Between a transformer's coil and its wall bushing we need a conductor that lets the coil move a little, when it warms or jolts, without loading the porcelain.

Start from the bushing's M30 stud, which points inward and lies level. A nut on it offers an upright contact face; from the other side a ring 66 mm across presses your part against that nut with about 13.5 kN. The coil's end is a level copper bar. Its top face lies 88 mm below the stud's axis. Two M10 bolts, 35 mm apart across the stud's direction, stand 70.7 mm inward from the contact face; their washers are 20 across.

It carries 694 A all day and 39 kA for half a second, in hot oil. Count on 800 pieces a year.

A solid copper bar would carry the current but pass every movement of the coil to the porcelain. I build the section from 24 soft foils, 70 x 0.2 mm. Loose foils bend with 1/24² of a solid bar's stiffness, under 0.2%.

Together they are 336 mm²: 2.1 A/mm² in service, and 116 in the fault, which adds some 45 K in half a second.

The link is an L. One pad stands against the nut, with a 31 mm hole for the stud; the other lies on the bar, with two 11 mm holes. Between them is a wide bend of 40 mm inside radius, where the foils stay free. It begins 43 mm below the stud, so the 66 mm ring presses only on flat metal.

At both pads the foils are pressure welded into one piece and tinned, so every foil shares the current and the bolts clamp solid copper.

The part in CadQuery (millimetres):

```python
"""LV link. A pack of soft foils, pressure welded at its two pads; between them it gives, so that the coil puts no load on the bushing.

The origin lies on the stud's axis, in the contact face; y points up, and z along the stud toward the tank's wall.
"""

import cadquery as cq

DISC = {10: (10.2, 20, 1.1, 1.55), 30: (31, 63, 3.5, 4.9)}  # bore, outside, thickness, free height
DISC_H = {d: sizes[3] for d, sizes in DISC.items()}  # drawn unloaded; the nut presses each by three quarters of its cone, which gives the rated force
WALL = 3.42
SEAT_AT = 322.5
STEM_D = 30
WALL_CUSHION = (56, 84, 2)
BACK_RING = (32, 84, 26)
END_CUSHION = (30.5, 70, 2)
PRESSURE_RING = (30.5, 66, 9.53)  # carries a disc spring's rim
BACK_RING_AT = SEAT_AT - WALL - WALL_CUSHION[2] - BACK_RING[2]
LV_CLAMP_AT = BACK_RING_AT - END_CUSHION[2]  # a ring, a disc spring and a nut clamp the bushing; a second set presses the link on a nut of its own
LV_NUT_GAP = 2  # so that neither nut unloads the other's thread
LINK_AT = LV_CLAMP_AT - PRESSURE_RING[2] - DISC_H[30] - STEM_D - LV_NUT_GAP  # the contact face
BAR_W = 70
BAR_HOLE = 11
BAR_HOLE_PITCH = 35
BAR_END = 18
LINK_FOILS, LINK_FOIL_T, LINK_DROP, LINK_BEND, LINK_BOLT_AT = 24, 0.2, 88, 40, 172
LINK_T = round(LINK_FOILS * LINK_FOIL_T, 1)

bolts = LINK_BOLT_AT - LINK_AT
outer, inner = -LINK_DROP, LINK_T - LINK_DROP  # underside and top of the leg that lies on the bar
bend = LINK_BEND + LINK_T

link = (
    cq.Workplane("YZ")
    .moveTo(BAR_W / 2, 0)
    .lineTo(outer + bend, 0)
    .tangentArcPoint((outer, -bend), relative=False)
    .lineTo(outer, bolts - BAR_END)
    .lineTo(inner, bolts - BAR_END)
    .lineTo(inner, -bend)
    .tangentArcPoint((outer + bend, -LINK_T), relative=False)
    .lineTo(BAR_W / 2, -LINK_T)
    .close()
    .extrude(BAR_W / 2, both=True)
)
link = link.faces(">Z").workplane(origin=(0, 0, 0)).hole(STEM_D + 1)
link = (
    link.faces("<Y")
    .workplane(origin=(0, -LINK_DROP, bolts))
    .rarray(BAR_HOLE_PITCH, 1, 2, 1)
    .hole(BAR_HOLE)
)

result = link
```
